Design the contact that joins one solid copper wire, insulation still on, to a circuit board. Heights count from the board's back, where the contact stands.

The board is 1.6 mm FR4 with a plated hole of 1.1 mm for each contact. Its front is closed to soldering, and there is 1.1 mm of room beyond it. Neighbouring contacts are 3.1 mm apart. From 5.4 to 12.6 mm up, a plastic guide 2.3 x 0.6 mm surrounds the contact. The wire crosses the guide's thin direction and seats 6.2 mm up. Its copper is 0.40 to 0.57 mm thick.

A tool drives the wire toward the board with 100 N. Pulling a wire out later loads the contact with about 11 N. It carries 1.5 A indoors, from -10 to 60 °C, and the joint must stay gas-tight. We use eight in each product, so 8,000,000 a year.

A flat fork needs no bend, so it can be stamped in a progressive die from 0.4 phosphor bronze strip and then tinned. The slot is 0.32, narrower than the thinnest copper and still 0.8 of the thickness, my limit for punching.

A V-shaped mouth, 1.1 wide, cuts the insulation. The arms are 3.9 long from slot root to wire and taper toward the tip. On 0.57 copper, which flattens a little, each springs about 0.11 and presses with 16 N; on 0.40 it is about 6 N. The thick wire takes the root's outer fibres to 790 MPa, past the yield of 700, so a slight set remains.

Shoulders 2.5 wide pass the 100 N to the board at about 230 MPa, which FR4 stands flatwise. With no solder possible, the tail is a needle eye. Its 1.0 nose enters the 1.1 hole, and two legs bowed to 1.25 spring against the plating. Their hold against 11 N is to be tested.

The model, in OpenSCAD:

```openscad
// IDC terminal. A fork whose shoulders stand on the board at y = 0.

$fn = 96;

BOARD_T = 1.6;
IDC_T = 0.4;

IDC_W = 2.5;
IDC_TIP_W = 1.7;
IDC_L = 8.8;
IDC_R = 0.15;
IDC_LEAD = 0.2;

// the tapered arms spring 0.11 each on 23 AWG, with 16 N
IDC_SLOT = 0.32;
IDC_ROOT = 2.3;
IDC_SEAT = 6.2;
IDC_MOUTH_W = 1.1;
IDC_MOUTH_L = 1.2;

EYE_W = 1.25;
NECK_W = 1.0;
EYE_SLOT = 0.32;
EYE_FLAT = 0.4;
EYE_END = 0.3;
IDC_TAIL = 0.8;

EYE_EDGE = [
    [NECK_W / 2, -BOARD_T - EYE_END],
    [NECK_W / 2, -BOARD_T],
    [EYE_W / 2, -(BOARD_T + EYE_FLAT) / 2],
    [EYE_W / 2, (EYE_FLAT - BOARD_T) / 2],
    [NECK_W / 2, 0]
];

EYE_HOLE = [
    each rounded([EYE_SLOT / 2, -BOARD_T - EYE_END], -90, 0),
    for (i = [1 : len(EYE_EDGE) - 1]) EYE_EDGE[i] - [(NECK_W - EYE_SLOT) / 2, 0],
    each rounded([EYE_SLOT / 2, EYE_END], 0, 90)
];

IDC_EDGE = [
    [IDC_T / 2, -BOARD_T - IDC_TAIL],
    each EYE_EDGE,
    each rounded([IDC_W / 2, 0], -90, 0),  // outer shoulder corner
    [IDC_W / 2, IDC_ROOT],
    [IDC_TIP_W / 2, IDC_SEAT],
    [IDC_TIP_W / 2, IDC_L - 2 * IDC_LEAD],
    [IDC_TIP_W / 2 - IDC_LEAD / 2, IDC_L]
];

// the V cuts the insulation
IDC_FORK = [
    [IDC_MOUTH_W / 2, IDC_L],
    [IDC_SLOT / 2, IDC_L - IDC_MOUTH_L],
    each rounded([IDC_SLOT / 2, IDC_ROOT], 0, -90)  // root of the wire slot
];

// Arc of radius IDC_R in place of a square corner, between two angles.
function rounded(corner, from, to) =
    let (
        n = $fn / 4,
        centre = corner - IDC_R * [cos(from) + cos(to), sin(from) + sin(to)]
    )
    [for (i = [0 : n])
        let (a = from + (to - from) * i / n)
        centre + IDC_R * [cos(a), sin(a)]];

// A symmetric outline from its right half.
module symmetric_outline(half) {
    polygon([
        each half,
        for (i = [len(half) - 1 : -1 : 0]) [-half[i].x, half[i].y]
    ]);
}

module terminal() {
    linear_extrude(height = IDC_T, center = true)
        difference() {
            symmetric_outline([each IDC_EDGE, each IDC_FORK]);
            symmetric_outline(EYE_HOLE);
        }
}

terminal();
```
